This is the fixed lowest link of a six-axis robot arm. Datum: the turning axis at the table's face, y rearward.

- Table: M10 bolts at (±87.5, ±87.5); 6 mm dowels at (97, −70) and (−97, 70).
- Reducer on top: face at height 186, 100 mm centring cover, twelve M5 on 132 mm.
- Motor: 80 mm square, between heights 18 and 136, axis at y = 64.7. It hangs from M6 spacers at (±52, 32) and (±52, 54) and leaves downward.
- A seal's wear sleeve, 175 mm inside, sits between heights 207 and 217.
- Connector plate, 136 by 146 mm, upright at y = 165, middle at height 110, six M4.
- M16 stop buffer at (0, 116), height 192.
- Zero mark: a 3 mm hole, 2.5 mm deep, in the drum's side at (102, 0), height 200. A two-pin gauge lines it up with a like hole in the turning link above.
- A sheet cover closes the underside, clear of the table, with M4 at (±90, ±48).
- Loads: 433 N·m tilting, 300 N·m turning.
- 100 a year, small tooling budget.

A drum 204 mm across with 6 mm walls has a section modulus of about 179,000 mm³, so 433 N·m gives 2.4 MPa. The foundry's wall thickness rules, not strength. At 100 a year a sand pattern pays, and a die doesn't. I cast it in A356 round one core, with 1.2° of draft from the middle plane.

The motor reaches 105 mm behind the axis, past the drum's inner radius of 96. A box therefore grows out of the drum's rear. It also carries the connector plate and the buffer.

A 14 mm deck inside the drum holds the reducer and the motor's spacers, in M5 and M6 threads that go right through it. Above it stands the collar for the wear sleeve.

The foot is 210 mm square and relieved by 5 mm, so it rests on its four corners and leaves room for the cover. Cutters reach the fits from above and below.

The model, in build123d:

```python
"""Base."""

import math
from functools import cache
from typing import NamedTuple
from build123d import *

PITCH = {3: 0.5, 4: 0.7, 5: 0.8, 6: 1.0, 8: 1.25, 10: 1.5, 12: 1.75, 16: 2.0}  # ISO 261 coarse
CLEAR = {3: 3.4, 4: 4.5, 5: 5.5, 6: 6.6, 8: 9.0, 10: 11.0, 12: 13.5}  # ISO 273 medium
TAP_DRILL = {3: 2.5, 4: 3.3, 5: 4.2, 6: 5.0, 8: 6.8, 10: 8.5, 16: 14.0}
RUN_OUT = 3  # pitches drilled past a blind thread
LEAD = 0.5  # lead-in chamfer of every pilot and seat
DRAFT = 1.2  # of the castings, which all part on their middle plane x = 0
STOCK = 2  # left on cast faces that are machined
MARK = (3, 2.5)


class Reducer(NamedTuple):
    """Sealed strain-wave unit with crossed roller bearing, its flanges drilled to order. z = 0 is the case's face on the output side."""
    case_d: float
    case: float
    case_circle: float
    case_screw: int
    spigot_d: float
    spigot: float
    cover_d: float
    cover: float
    out_d: float
    out: float
    out_circle: float
    out_screw: int
    cam_d: float
    shaft_d: float
    case_angles: list
    dowel: tuple = ()
    sink: float = 0


CASE_ANGLES, WRIST_CASE_ANGLES, J6_CASE_ANGLES, JOURNAL_ANGLES = [tuple(360 / count * (k + 0.5) for k in range(count)) for count in (12, 8, 6, 4)]
SIZE_32 = Reducer(142, 26, 132, 5, 122, 3, 100, 3, 112, 14, 100, 6, 80, 45, CASE_ANGLES, (8, 16))
FOOT, FOOT_H, FOOT_R, FOOT_PAD, FOOT_RELIEF = 210, 18, 15, 46, 5
FOOT_BOLTS = [(x * 87.5, y * 87.5) for x in (-1, 1) for y in (-1, 1)]
FOOT_SEAT_Z, FOOT_SEAT_D, FOOT_SEAT_AT = 15, 80, 153.5
FOOT_DOWELS = [(97, -70), (-97, 70)]
DRUM_D, DRUM_H, DRUM_WALL = 204, 207, 6
COLLAR_D, COLLAR_Z, WELL_D = 175, 219, 164
DECK_Z, DECK, DECK_PAD = 186, 14, 166
BOX_Z, BOX_END = 110, 165
BOX_ROWS = [(0, 76, 85, 38), (70, 76, 85, 38), (120, 76, 84, 38), (148, 74, 81, 38), (BOX_END + STOCK, 69, 75, 36)]  # y, half width, half height, corner
BOX_WINDOW = (52, 56, 22)
REAR_SCREWS = [(x * 61, z) for x in (-1, 1) for z in (-32, 32)] + [(0, 65), (0, -65)]
BOTTOM_SCREWS = [(x * 90, y * 48) for x in (-1, 1) for y in (-1, 1)]
BOTTOM_THREAD = 8
J1_POSTS = [(x * 52, y) for x in (-1, 1) for y in (32, 54)]
BUFFER_Y = 116
BUFFER_Z = 192
BUFFER_D = 24
BUFFER_THREAD = 16
BUFFER_STUD = 20
REARWARD = Plane((0, 0, 0), (-1, 0, 0), (0, 1, 0))
DOWNWARD = Plane((0, 0, 0), (1, 0, 0), (0, 0, -1))
RIGHT = 1


def side(hand, x=0, y=0, z=0):
    """The plane that looks out of the left or right side, x from the middle; its own y points up."""
    return Plane((hand * x, y, z), (0, hand, 0), (hand, 0, 0))


def moved(plane, x=0, y=0, z=0):
    return Plane(plane.from_local_coords((x, y, z)), plane.x_dir, plane.z_dir)


def ring(circle, angles):
    return [(circle / 2 * math.cos(math.radians(a)), circle / 2 * math.sin(math.radians(a))) for a in angles]


def lean(length):
    return abs(length) * math.tan(math.radians(DRAFT))


def rod(plane, d, start, end, d_end=None):
    if d_end is None:
        return Solid.make_cylinder(d / 2, end - start, plane.offset(start))
    return Solid.make_cone(d / 2, d_end / 2, end - start, plane.offset(start))


def slab(plane, width, height, start, end, corner=0):
    face = Face.make_rect(width, height)
    face = face.fillet_2d(corner, face.vertices()) if corner else face
    return Solid.extrude(plane.offset(start) * face, plane.z_dir * (end - start))


def turned(profile, plane=Plane.XY):
    """The solid of a closed (radius, height) profile."""
    return plane * Solid.revolve(Face(Wire.make_polygon([(r, 0, z) for r, z in profile])), 360, Axis.Z)


def section(half_x, half_y, corner, centre=0):
    """A link's section: round corners, and two faces that lean from the middle plane."""
    y = half_y - lean(half_x)
    face = Face(Wire.make_polygon([(0, centre + half_y), (-half_x, centre + y), (-half_x, centre - y), (0, centre - half_y), (half_x, centre - y), (half_x, centre + y)]))
    return face.fillet_2d(corner, [v for v in face.vertices() if abs(v.X) > 1])


def limb(rows, plane=Plane.XY, wall=0, head=False):
    """The loft through rows (place, half width, half depth, corner, centre); with wall, the room inside; with head, its end is a barrel about x."""
    faces = [section(a - wall, b - wall, r - wall, *centre) for _, a, b, r, *centre in rows]
    body = Solid.make_loft([Plane.XY.offset(row[0]) * face.outer_wire() for row, face in zip(rows, faces)])
    if head:
        half = faces[-1].split(Plane.XZ, Keep.BOTTOM)
        body = body.fuse(Pos(0, 0, rows[-1][0]) * Solid.revolve(half, 180, Axis.X))
    return plane * body


def cut(*tools):
    add(tools, mode=Mode.SUBTRACT)


def bored(plane, d, depth):
    """A seat sunk in the plane, with its lead-in."""
    return turned([(0, 1), (d / 2 + LEAD, 1), (d / 2 + LEAD, 0), (d / 2, -LEAD), (d / 2, -depth), (0, -depth)], plane)


def drilled(plane, points, d, depth, above=0.5):
    return [rod(moved(plane, x, y), d, -depth, above) for x, y in points]


def tapped(plane, points, size, depth, blind=True):
    """Threads at their major diameter; under a blind one the drill runs on."""
    if not blind:
        return drilled(plane, points, size, depth)
    core, floor = TAP_DRILL[size] / 2, -depth - RUN_OUT * PITCH[size]
    return [turned([(0, 0.5), (size / 2, 0.5), (size / 2, -depth), (core, -depth), (core, floor), (0, floor)], moved(plane, x, y)) for x, y in points]


def case_holes(reducer, angles=None):
    return ring(reducer.case_circle, angles or reducer.case_angles)


def marks(*planes, depth=MARK[1]):
    return [rod(plane, MARK[0], -depth, 1.5) for plane in planes]


BOX_PLANE = moved(REARWARD, y=BOX_Z)
REAR_FACE = BOX_PLANE.offset(BOX_END)
BASE_MARK = side(RIGHT, DRUM_D / 2, z=DRUM_H - 7)


@cache
def base_skin():
    foot = FOOT / 2
    with BuildPart() as skin:
        with BuildSketch(Plane.XZ):
            Polygon((-foot, -STOCK), (0, -STOCK - lean(foot)), (foot, -STOCK), (foot, FOOT_H - 1), (0, FOOT_H - 1 + lean(foot)), (-foot, FOOT_H - 1), align=None)
        extrude(amount=FOOT, both=True)
        add(Solid.extrude(Pos(0, 0, -10) * section(foot, foot + 1, FOOT_R), (0, 0, 40)), mode=Mode.INTERSECT)
        with BuildSketch(Plane.XZ):
            with BuildLine():
                Polyline((DRUM_D / 2, FOOT_H + 8), (DRUM_D / 2, DRUM_H), (0, DRUM_H), (0, 5), (DRUM_D / 2 + 2.5, 5), (DRUM_D / 2 + 2.5, FOOT_H - 2))
                RadiusArc((DRUM_D / 2 + 2.5, FOOT_H - 2), (DRUM_D / 2, FOOT_H + 8), 21.25)
            make_face()
        revolve(axis=Axis.Z)
        add(turned([(0, DRUM_H), (DRUM_D / 2, DRUM_H), (DRUM_D / 2, DRUM_H + STOCK), (COLLAR_D / 2 + STOCK, DRUM_H + STOCK + 3),
                    (COLLAR_D / 2 + STOCK, COLLAR_Z + STOCK), (0, COLLAR_Z + STOCK)]))
        add(limb(BOX_ROWS, BOX_PLANE))
    return skin.part


@cache
def base_window():
    return Solid.extrude(REAR_FACE.offset(-20) * section(*BOX_WINDOW), (0, 50, 0))


@cache
def base_room():
    inner, under_deck = DRUM_D - 2 * DRUM_WALL, DECK_Z - DECK - STOCK
    with BuildPart() as room:
        add(limb(BOX_ROWS, BOX_PLANE, DRUM_WALL))
        cut(slab(BOX_PLANE, 200, 200, BOX_END - 12, BOX_END + 10), rod(Plane.XY, DRUM_D, under_deck, DRUM_H), rod(moved(Plane.XY, y=BUFFER_Y), 30, BUFFER_Z - BUFFER_STUD, 200))
        add([rod(Plane.XY, inner, -8, under_deck), rod(Plane.XY, SIZE_32.cover_d - 2 * STOCK, 100, DRUM_H), base_window()])
        add(turned([(0, DECK_Z + STOCK), (inner / 2, DECK_Z + STOCK), (inner / 2, DRUM_H - 6), (WELL_D / 2, DRUM_H - 4), (WELL_D / 2, COLLAR_Z + STOCK), (0, COLLAR_Z + STOCK)]))
    return room.part


deck, relief, under = Plane.XY.offset(DECK_Z), FOOT - 2 * FOOT_PAD, DECK_Z - DECK
with BuildPart() as base:
    add(base_skin())
    cut(base_room())
    # foot: four pads, the bolts' seats, dowel holes and the bottom plate's threads
    cut(slab(DOWNWARD, 2 * FOOT, 2 * FOOT, 0, 10))
    cut(slab(DOWNWARD, relief, 2 * FOOT, -FOOT_RELIEF, 1), slab(DOWNWARD, 2 * FOOT, relief, -FOOT_RELIEF, 1), rod(DOWNWARD, DRUM_D, -FOOT_RELIEF, 1))
    cut(*drilled(Plane.XY.offset(FOOT_SEAT_Z + 6), ring(2 * FOOT_SEAT_AT, (45, 135, 225, 315)), FOOT_SEAT_D, 6, 0))
    cut(*drilled(Plane.XY.offset(FOOT_H), FOOT_BOLTS, CLEAR[10], FOOT_H + 1), *drilled(DOWNWARD, [(x, -y) for x, y in FOOT_DOWELS], 6, FOOT_H + 3))
    cut(*tapped(DOWNWARD.offset(-FOOT_RELIEF), BOTTOM_SCREWS, 4, BOTTOM_THREAD))
    # top: the seal's collar, and the deck that carries the reducer and the motor's posts
    top = COLLAR_D / 2
    cut(turned([(top, DRUM_H), (top + 20, DRUM_H), (top + 20, COLLAR_Z + 5), (0, COLLAR_Z + 5), (0, COLLAR_Z), (top - 1, COLLAR_Z), (top, COLLAR_Z - 1)]))
    cut(rod(deck, WELL_D - 4, 0, 5), bored(deck, SIZE_32.cover_d, DECK + 1), rod(Plane.XY, DECK_PAD, under - 5, under))
    cut(*tapped(deck, case_holes(SIZE_32), SIZE_32.case_screw, DECK + 1, blind=False), *tapped(deck, J1_POSTS, 6, DECK + 1, blind=False))
    cut(*drilled(Plane.XY.offset(BUFFER_Z), [(0, BUFFER_Y)], BUFFER_D + 1, 0, 6), *tapped(Plane.XY.offset(BUFFER_Z), [(0, BUFFER_Y)], BUFFER_THREAD, BUFFER_STUD + 1, blind=False))
    # rear face
    cut(slab(REAR_FACE, 200, 200, 0, 10), *tapped(REAR_FACE, REAR_SCREWS, 4, 12.5, blind=False), *marks(BASE_MARK))

result = base.part
```
